We have a drive that swings a robot's arm, and a flat shoulder plate across the trunk. Design what holds the one on the other.

Datum is the shoulder axis, which runs sideways, at the middle of the trunk. The drive is a drum 72 mm across. Its mounting face lies 100 mm out and faces outward; the drum lies inboard of it. It has a 54 mm pilot and twelve M3 threads on 64 mm. Its output stands 8 mm beyond the mounting face, and the arm begins there. The plate's top is 48 mm below the axis; the plate is 10 mm thick, reaches 107 mm out and can be drilled from below.

The arm loads the mount with up to 82 N m about the shoulder axis and 82 N m about a fore-and-aft axis. After a drive change the arm must return to the same place. Both shoulders, 40 pieces a year.

The mount is a ring that runs down into a flat foot, 32 mm long in all. Its outer 7 mm form the wall to which the drive is screwed, which leaves 1 mm to the arm. The other 25 mm are a sleeve with a 72.5 mm bore round the drum. The ring is 80 mm outside, 3.75 mm thick at its thinnest.

The foot is 62 mm wide. Four M5 screws come up from below, where the drum isn't in the way, into blind threads beside the bore. With the arm's 82 N m tipping the mount outward over its edge, the inner two pull about 1.5 kN each, little for an M5.

Two 4 mm dowel holes, 24 mm apart in the foot, bring the mount back to its place after service. It is milled from 7075-T6, and fits the other shoulder when turned round.

The model, in build123d:

```python
"""Shoulder mount."""

import math
from collections import namedtuple
from dataclasses import dataclass
from build123d import *

SHOULDER_Z = 298
LEAD = 0.5  # lead-in chamfer of bores and spigots
Thread = namedtuple("Thread", "pitch head clear sink key")
METRIC = {
    2: Thread(0.4, 3.8, 2.2, 4.3, 1.5), 2.5: Thread(0.45, 4.5, 2.9, 5.2, 2), 3: Thread(0.5, 5.5, 3.4, 6.2, 2.5), 4: Thread(0.7, 7, 4.5, 7.6, 3),
    5: Thread(0.8, 8.5, 5.5, 9.5, 4), 6: Thread(1, 10, 6.6, 11, 5), 8: Thread(1.25, 13, 9, 14, 6),
}
Bearing = namedtuple("Bearing", "code bore outer width split grams")
B6803 = Bearing("6803", 17, 26, 5, 19.9, 8)
B6800 = Bearing("6800", 10, 19, 5, 12.9, 5)
DOWEL, DOWEL_DEPTH = (4, 10), 6  # a round one locates each flat joint between links, and a diamond pin clocks it
SIDE = Plane((0, 0, 0), (1, 0, 0), (0, 1, 0))  # x, distance down; along y
X, Y, Z = Vector(1, 0, 0), Vector(0, 1, 0), Vector(0, 0, 1)
UP = (Align.CENTER, Align.CENTER, Align.MIN)
CUT = Mode.SUBTRACT


def frame(origin, along, across=None):
    """A place whose z points along the given way."""
    return Location(Plane(origin, across or (Z if abs(along.X) > 0.5 else X), along))


def polar(radius, angle):
    return radius * math.cos(math.radians(angle)), radius * math.sin(math.radians(angle))


def span(start, end):
    """The ends of the straight line that runs from one circle (x, y, r) to the next."""
    (x0, y0, r0), (x1, y1, r1) = start, end
    way = math.degrees(math.atan2(y1 - y0, x1 - x0) - math.acos((r0 - r1) / math.hypot(x1 - x0, y1 - y0)))
    return Vector(x0, y0) + Vector(polar(r0, way)), Vector(x1, y1) + Vector(polar(r1, way))


def belt(*circles):
    """The outline drawn taut, anticlockwise, round circles (x, y, r); a negative r is a hollow that it bends into."""
    spans = [span(*pair) for pair in zip(circles, circles[1:] + circles[:1])]
    with BuildSketch() as sketch:
        with BuildLine():
            for (a, b), (c, _) in zip(spans, spans[1:] + spans[:1]):
                Line(a, b)
                if (c - b).length > 1e-6:
                    TangentArc(b, c, tangent=b - a)
        make_face()
    return sketch.sketch


def polygon(*corners):
    """A polygon through (x, y) or (x, y, fillet radius)."""
    with BuildSketch() as sketch:
        Polygon(*[c[:2] for c in corners], align=None)
        for x, y, r in (c for c in corners if len(c) == 3):
            fillet(sketch.vertices().sort_by_distance((x, y, 0))[0], r)
    return sketch.sketch


def pad(sketch, plane, start, end, mode=Mode.ADD, edge=0):
    """Extrudes a sketch between two levels of a plane, with both rims chamfered by edge."""
    with BuildPart(mode=Mode.PRIVATE) as slab:
        extrude(plane.offset(start) * sketch, amount=end - start, dir=plane.z_dir)
        if edge:
            chamfer([e for face in slab.faces().filter_by(plane) for e in face.edges()], edge)
    add(slab.part, mode=mode)


def chamfered(profile):
    """A lathe profile of (diameter, z) or (diameter, z, chamfer), as points (radius, z)."""
    points = [Vector(p[0] / 2, p[1]) for p in profile]
    out = []
    for before, here, after, given in zip(points[-1:] + points, points, points[1:] + points[:1], profile):
        out += [here + (other - here).normalized() * given[2] for other in (before, after)] if len(given) == 3 else [here]
    return [(p.X, p.Y) for p in out]


def turn(profile, at=Location(), mode=Mode.ADD):
    """Revolves a lathe profile about the z of a place."""
    with BuildPart(mode=Mode.PRIVATE) as body:
        revolve(Plane.XZ * polygon(*chamfered(profile)), Axis.Z)
    add(at * body.part, mode=mode)


def bore(at, d, depth):
    """A bore with a lead-in, down from the face on which the place lies."""
    turn([(0, 0), (d + 2 * LEAD, 0), (d, -LEAD), (d, -depth), (0, -depth)], at, CUT)


def holes(places, d, z0, z1):
    with Locations([at * Pos(0, 0, min(z0, z1)) for at in places]):
        Cylinder(d / 2, abs(z1 - z0), align=UP, mode=CUT)


def circle_of(count, pcd, z=0, start=None):
    """Places on a bolt circle; none lies on +x unless start says so."""
    return [Pos(*polar(pcd / 2, (180 / count if start is None else start) + 360 * k / count), z) for k in range(count)]


@dataclass
class Bolts:
    """A set of cap screws. The places lie in the tapped face, with z toward the heads, which bear at grip."""

    d: float
    length: float
    grip: float
    places: list

    @property
    def depth(self):
        """The tap goes a pitch and a half past the tip."""
        return math.ceil(2 * (self.length - self.grip) + 3 * METRIC[self.d].pitch) / 2

    def at(self, place):
        return Bolts(self.d, self.length, self.grip, [place * p for p in self.places])

    def mirrored(self):
        """The same screws on the left side."""
        flip = lambda v: Vector(v.X, -v.Y, v.Z)
        return Bolts(self.d, self.length, self.grip, [frame(flip(p.origin), flip(p.z_dir), flip(p.x_dir)) for p in map(Plane, self.places)])

    def clear(self, top=0):
        """The clearance holes, counterbored from top."""
        holes(self.places, METRIC[self.d].clear, 0, self.grip)
        if top > self.grip:
            holes(self.places, METRIC[self.d].sink, self.grip, top)

    def tap(self, through=0):
        """The threads; a blind one is drilled two pitches deeper."""
        holes(self.places, self.d, 0, -(through or self.depth))
        if not through:
            holes(self.places, self.d - METRIC[self.d].pitch, 0, -self.depth - 2 * METRIC[self.d].pitch)

    def threads(self):
        return [{"male": False, "d": self.d, "pitch": METRIC[self.d].pitch, "from": list(p.position), "to": list((p * Pos(0, 0, -self.depth)).position)} for p in self.places]


def row(along, *points):
    return [frame(p, along) for p in points]


def dowel_holes(places, depth=-DOWEL_DEPTH):
    """The places lie in the joint's face, with z out of the piece into which the dowels are pressed."""
    holes(places, DOWEL[0], 0, depth)


Connector = namedtuple("Connector", "name w l high pins contacts grip", defaults=[7])
SIGNAL_PINS = (1.3, 0.9, 0.8), (1.3, -0.9, 0.8), (-1.3, 0, 0.8)  # the bus pair and the stop line
LIGHT = Connector("light", 5.4, 14, 6.5, ((0, 4.2, 1.9), (0, -4.2, 1.9), *SIGNAL_PINS), "2 power contacts for 2 x 2.5 mm2 and 3 signal contacts, 80 V, 30 A")
RATIO, EFFICIENCY = 100, 0.7
BOARD = 1.6
OUTPUT_RING = 2.5  # the output bearing's inner ring stands this far above the mounting face
REGISTER = 4  # the housing's spigot in the gear unit
REAR_SPIGOT, REAR_FLANGE, CAP_SPIGOT = 2.5, 2, 1.5
FLANGE = 3


@dataclass(frozen=True)
class Tail:
    """What the modules of one family share behind the gear."""

    name: str
    bearing: Bearing  # of the motor shaft
    seat: float  # shaft under wave generator and brake hub
    flat: float
    seal: tuple  # outer diameter, width
    tail: Bearing  # of the output tube
    bore: float
    spigot: float  # pilot of the output flange
    brake: tuple  # diameter, length, N m, grams
    posts: tuple  # board screws: count, thread, length, circle
    board: float
    room: float  # for parts behind the board
    floor: float  # of the cap
    socket: float  # radius at which the socket stands
    lead: tuple  # the motor leads' sleeve: radius at which it stands, diameter, bore; and the diameter of a lead
    magnet: tuple  # the motor's encoder ring: bore, diameter, thickness; and the radius at which the sensors stand
    phases: tuple  # where the motor leads are soldered in: radius, pitch, hole
    gap: float  # between brake and board
    plug: Connector
    gap_pad: tuple = None  # free thickness, and degrees round the axis


SMALL = Tail("small", B6803, 16, 0.6, (23, 3), B6800, 8, 16, (38.5, 8, 0.7, 52), (3, 2, 18, 34), 45, 4, 1.5, 17.8, (20.8, 3.5, 2.5, 1.1), (14, 29, 2, 11.2), (20.2, 4.8, 1), 3.9, LIGHT, (4.5, 56))


@dataclass(frozen=True)
class Module:
    name: str
    tail: Tail
    d: float  # over the gear unit
    body: float  # over the motor
    size: int  # of the strain wave gear: its pitch circle in tenths of an inch
    rollers: float  # width of the output bearing
    gear: float  # length of the gear unit
    cup: float  # length of the flexspline with its boss: that of the flat catalogue series, over a quarter of its diameter
    nest: float  # the motor's front bearing stands this far forward, inside the wave generator
    pilot: float
    race: float
    plate: float  # thickness of the link under the mounting screws
    mount: tuple  # screws: count, thread, length, circle
    output: tuple  # screws: count, thread, length, circle, grip in the link
    ties: tuple  # screws through the cap: count, thread, length, circle
    flange: tuple  # screws of the housing's flange, where it has one
    dowel: float
    motor: tuple  # stator diameter, stack, end winding, air gap diameter, rotor bore
    torque: float  # of the motor, N m
    amps: float  # rms at that torque; so wound, the motor's back EMF between two leads peaks under 40 V at full speed
    rating: tuple  # rated and peak N m, degrees a second
    grams: tuple  # circular spline, outer ring, inner ring, flexspline, wave generator, stator, rotor

    # Levels along the axis, from the output back to the cap
    face = property(lambda m: m.plate + 1)
    register = property(lambda m: -m.gear + REGISTER)
    boss = property(lambda m: m.register + 1 + m.cup)
    band = property(lambda m: m.register + 1 + round(m.teeth / 9))
    seal = property(lambda m: m.register + m.nest)
    nose = property(lambda m: m.seal + m.tail.seal[1])
    front_bearing = property(lambda m: m.seal - 1.5)
    wall = property(lambda m: m.front_bearing - m.tail.bearing.width)
    stack = property(lambda m: m.wall - 1 - m.motor[2])
    mouth = property(lambda m: m.stack - m.motor[1] - m.motor[2] - 1 - REAR_SPIGOT)
    rim = property(lambda m: m.mouth - REAR_FLANGE)
    rear = property(lambda m: m.rim - CAP_SPIGOT)
    rear_bearing = property(lambda m: m.rear + 1 + m.tail.bearing.width)
    brake = property(lambda m: m.rear - m.tail.brake[1])
    board = property(lambda m: m.brake - m.tail.gap - BOARD)
    floor = property(lambda m: m.board - m.tail.room)
    cap = property(lambda m: m.floor - m.tail.floor)
    end = property(lambda m: m.floor - m.tail.tail.width - 1 if m.tail.tail else m.cap)
    teeth = property(lambda m: m.size * 2.54)
    boss_d = property(lambda m: round(0.6 * m.teeth))
    recess = property(lambda m: max(math.ceil(m.teeth + 1.5), m.motor[0] + 1 if m.nest else 0))
    hub = property(lambda m: -m.rollers - 2.5)
    groove = property(lambda m: m.hub - 2)
    plug = property(lambda m: m.board - m.tail.plug.high)
    tie_heads = property(lambda m: m.tie_bolts().places[0].position.Z - m.tie_bolts().grip)
    peak_amps = property(lambda m: m.amps * m.rating[1] / (EFFICIENCY * RATIO * m.torque))

    def mount_bolts(m):
        count, d, length, pcd = m.mount
        return Bolts(d, length, m.plate - d, circle_of(count, pcd))

    def output_bolts(m, longer=0):
        count, d, length, pcd, grip = m.output
        return Bolts(d, length + longer, m.face - OUTPUT_RING + grip + longer, circle_of(count, pcd, OUTPUT_RING))

    def tie_bolts(m):
        count, d, length, pcd = m.ties
        tapped, engaged = (m.mouth, 2 * d) if m.flange else (-m.gear, 2 * d + m.nest)
        return Bolts(d, length, length - engaged, [p * Rot(X=180) for p in circle_of(count, pcd, tapped)])

    def flange_bolts(m):
        count, d, length, pcd = m.flange
        return Bolts(d, length, FLANGE, [p * Rot(X=180) for p in circle_of(count, pcd, -m.gear)])

    def board_bolts(m):
        count, d, length, pcd = m.tail.posts
        return Bolts(d, length, m.rear - m.board, [p * Rot(X=180) for p in circle_of(count, pcd, m.rear)])

    def dowel_at(m):
        return Pos(m.output[3] / 2, 0, 0)


D = Module("D", SMALL, 72, 72, 20, 10, 27, 14, 3, 54, 49, 7, (12, 3, 10, 64), (8, 3, 12, 42, 2.5), (4, 2.5, 50, 66), None, 3, (60, 14, 3.5, 43, 33), 0.7, 9, (40, 82, 360), (77, 160, 111, 32, 47, 165, 62))


def carry(m, at, sleeve=0):
    """Seats a module in a link: pilot bore, sunk screws, and the room in a sleeve of that length."""
    if sleeve:
        bore(at * Pos(0, 0, -sleeve) * Rot(X=180), m.d + 0.5, sleeve)
    bore(at * Rot(X=180), m.pilot, m.plate)
    m.mount_bolts().at(at).clear(m.plate)


SPINE_TOP = 240
BEAM_TOP = SPINE_TOP + 10
SHOULDER_SEAT = frame((0, 100, 0), Y)  # from the middle of the shoulder line
MOUNT_SLEEVE, MOUNT_RING = 25, 80
MOUNT_BOLTS = Bolts(5, 14, 5, row(-Z, *[(x, y, BEAM_TOP - SHOULDER_Z) for x in (-23, 23) for y in (83, 99)]))
MOUNT_DOWELS = row(Z, *[(x, 91, BEAM_TOP - SHOULDER_Z) for x in (-12, 12)])

seat, foot = SHOULDER_SEAT.position.Y, SHOULDER_Z - BEAM_TOP
with BuildPart() as mount:
    pad(belt((0, 0, MOUNT_RING / 2), (31, foot, 0), (-31, foot, 0)), SIDE, seat - MOUNT_SLEEVE, seat + D.plate)
    carry(D, SHOULDER_SEAT, MOUNT_SLEEVE)
    MOUNT_BOLTS.tap()
    dowel_holes(MOUNT_DOWELS, DOWEL_DEPTH)

result = mount.part
```
